- Bottom tray for an aircraft's flight computer, which rides on soft mounts to keep rotor vibration away from its sensors.
- Board: 104 × 76 × 1.6 mm, with four 3.2 mm holes on a 94 × 66 mm grid. Solder tails stand about 2 mm below it.
- Cable sockets sit on the board's top along all four edges and open outward.
- A cover stands on the board. It is held through the board's holes by 2.9 mm screws from below.
- Mounts: four, 15 mm in diameter, on a 132 × 56 mm grid with the same centre. Each has an upright M4 stud, whose nut needs room.
- The whole computer weighs about 0.3 kg, and sees 3.6 g in a hard landing.
- Three a year.

Three a year rules out a mould, and the load is only about 11 N. Printing in PA12 powder gives posts, walls and ears in one piece.

The board rests on four 7 mm posts, 8 mm high. With a 3 mm floor, that leaves 5 mm of air under the board for the solder tails. The posts have 3.2 mm holes right through, so the cover's screws pass from below and clamp the board between post and cover.

The 2 mm walls stand 1 mm off the board and end at 9.6 mm, flush with its top. Nothing then blocks the sockets on any edge.

The mounts lie outside the walls, so two 3 mm strips, 16 mm wide, run out to them as ears. Each stud is 11 mm from the wall, enough for a nut and a spanner. Its hole is 4.5 mm.

The part in build123d (millimetres):

```python
"""Computer case."""

from build123d import *

CLEAR = {4: 4.5, 5: 5.5, 6: 6.6, 8: 9}  # ISO 273 medium holes
BUFFER_D = 15
BUFFER_GRID = (132, 56)
BOARD_LENGTH, BOARD_WIDTH, BOARD_T, BOARD_HOLES, BOARD_HOLE = 104, 76, 1.6, (94, 66), 3.2
CASE_WALL = 2
CASE_GAP = 1
CASE_FLOOR = 3
CASE_HEIGHT = 8
CASE_POST = 7
LOW = (Align.CENTER, Align.CENTER, Align.MIN)
CASE_SIZE = (BOARD_LENGTH + 2 * (CASE_GAP + CASE_WALL), BOARD_WIDTH + 2 * (CASE_GAP + CASE_WALL))
CASE_ROOM = (BOARD_LENGTH + 2 * CASE_GAP, BOARD_WIDTH + 2 * CASE_GAP)

with BuildPart() as case:
    with BuildSketch():
        RectangleRounded(*CASE_SIZE, 4)
    extrude(amount=CASE_HEIGHT + BOARD_T)
    with BuildSketch(Plane.XY.offset(CASE_FLOOR)):
        RectangleRounded(*CASE_ROOM, 2)
    extrude(amount=CASE_HEIGHT, mode=Mode.SUBTRACT)
    with BuildSketch():  # ears for the gel mounts
        with GridLocations(0, BUFFER_GRID[1], 1, 2):
            SlotCenterToCenter(BUFFER_GRID[0], BUFFER_D + 1)
        with GridLocations(*BUFFER_GRID, 2, 2):
            Circle(CLEAR[4] / 2, mode=Mode.SUBTRACT)
    extrude(amount=CASE_FLOOR)
    with GridLocations(*BOARD_HOLES, 2, 2):
        Cylinder(CASE_POST / 2, CASE_HEIGHT, align=LOW)
        Cylinder(BOARD_HOLE / 2, CASE_HEIGHT, align=LOW, mode=Mode.SUBTRACT)

result = case.part
```
